- A vehicle body hangs under two wheeled trucks. This pin joins one truck to the body and lets it swivel ±22°.
- Heights are from the rail plane, up positive.
- Truck base: aluminium, from 2 to 14 mm, with a 25 mm hole, chamfered 0.5 mm at its upper end, and a 37 mm counterbore 4 mm deep from above. A housing stands on its top face and covers the hole.
- Two 6005 bearings (25 x 47 x 12) sit in the body's hanger, at -18 to -6 and -84 to -72 mm. Loose spacers fill the gaps above and between them.
- A self-locking M25 x 1.5 nut, 10.5 mm high, carries the lower bearing from below.
- The pocket under the pin has its floor at -102 mm.
- Loads: up to 105 kg hanging on one pin; at an end stop, 2 kN along the track, acting on the truck 35 mm above the rail plane.
- Clean room. 600 a year.

The weight pulls this pin downward, and an end stop bends it. The bending governs: at the middle of the upper bearing it is 2000 N x 0.047 m = 94 N m, or 61 MPa in a 25 mm shank. C45 carries that without hardening. All diameters share one axis, so the pin is turned.

A head of 36 x 3.5 mm rests in the counterbore, so the body's weight doesn't depend on the press fit. Under it, 8 mm of shank is 25.04 mm thick and presses into the base, so the pin turns with the truck.

Below the base both bearings have to slide on over the thread. A 6005's bore is 24.990 to 25.000 mm, so on a 25.00 mm shank they can stick by up to 0.01 mm, and on one turned to g6, at most 24.993 mm, still by 0.003 mm. This shank is therefore turned to f6, 24.967 to 24.980 mm, and drawn at 24.974 mm, which leaves the bearings 0.010 to 0.033 mm of play. The thread is cut to 6g, at most 24.968 mm across, so they pass it too. A groove 22.7 mm across and 3 mm wide ends the thread. It starts 2 mm inside the lower bearing, so the nut meets the ring before it runs out of thread. The end stays 5 mm above the pocket's floor.

The part in build123d (millimetres):

```python
"""King pin."""

import math
from functools import cache
from build123d import *

BASE_Z = (2, 14)
KING_PIN_D = 25
KING_PIN_SHANK_D = 24.974  # f6, 24.967 to 24.980: the bearings slide on
KING_PIN_END = -97
HANGER_BEARING_Z = (-18, -84)
PRESS = 0.04
ALONG = {"x": (1, 0, 0), "y": (0, 1, 0), "z": (0, 0, 1)}


def outline(*corners):
    """A sketch through corners (u, v); (u, v, radius) is rounded, and (u, v, -size) chamfered."""
    points, ends = [Vector(c[0], c[1]) for c in corners], []
    for k, corner in enumerate(corners):
        p, radius = points[k], corner[2] if len(corner) > 2 else 0
        a, b = (points[k - 1] - p).normalized(), (points[(k + 1) % len(points)] - p).normalized()
        half = math.radians(a.get_angle(b)) / 2
        if radius > 0:
            ends.append((p + a * (radius / math.tan(half)), p + (a + b).normalized() * (radius / math.sin(half) - radius), p + b * (radius / math.tan(half))))
        else:
            ends += [(p - a * radius,), (p - b * radius,)]
    edges = []
    for here, there in zip(ends, ends[1:] + ends[:1]):
        if len(here) == 3:
            edges.append(Edge.make_three_point_arc(*here))
        if (there[0] - here[-1]).length > 1e-6:
            edges.append(Edge.make_line(here[-1], there[0]))
    face = Face(Wire(edges))
    return face if face.normal_at().Z > 0 else -face


def turned(*profile, axis="z", mode=Mode.ADD):
    """Revolves corners (diameter, place along the axis), rounded or chamfered as in outline."""
    sketch = outline(*[(c[0] / 2, *c[1:]) for c in profile])
    revolve(Plane.XZ * sketch if axis == "z" else sketch, Axis((0, 0, 0), ALONG[axis]), mode=mode)


@cache
def make_king_pin():
    top, head, neck = BASE_Z[1] - 0.5, BASE_Z[1] - 4, (HANGER_BEARING_Z[1] - 1, HANGER_BEARING_Z[1] + 2)
    with BuildPart() as pin:
        turned((0, top), (36, top, -0.5), (36, head, -0.3), (KING_PIN_D + PRESS, head, 0.4), (KING_PIN_D + PRESS, BASE_Z[0]), (KING_PIN_SHANK_D, BASE_Z[0] - 0.5),
               (KING_PIN_SHANK_D, neck[1]), (22.7, neck[1]), (22.7, neck[0]), (KING_PIN_D, neck[0]), (KING_PIN_D, KING_PIN_END, -1), (0, KING_PIN_END))
    return pin.part


result = make_king_pin()
```
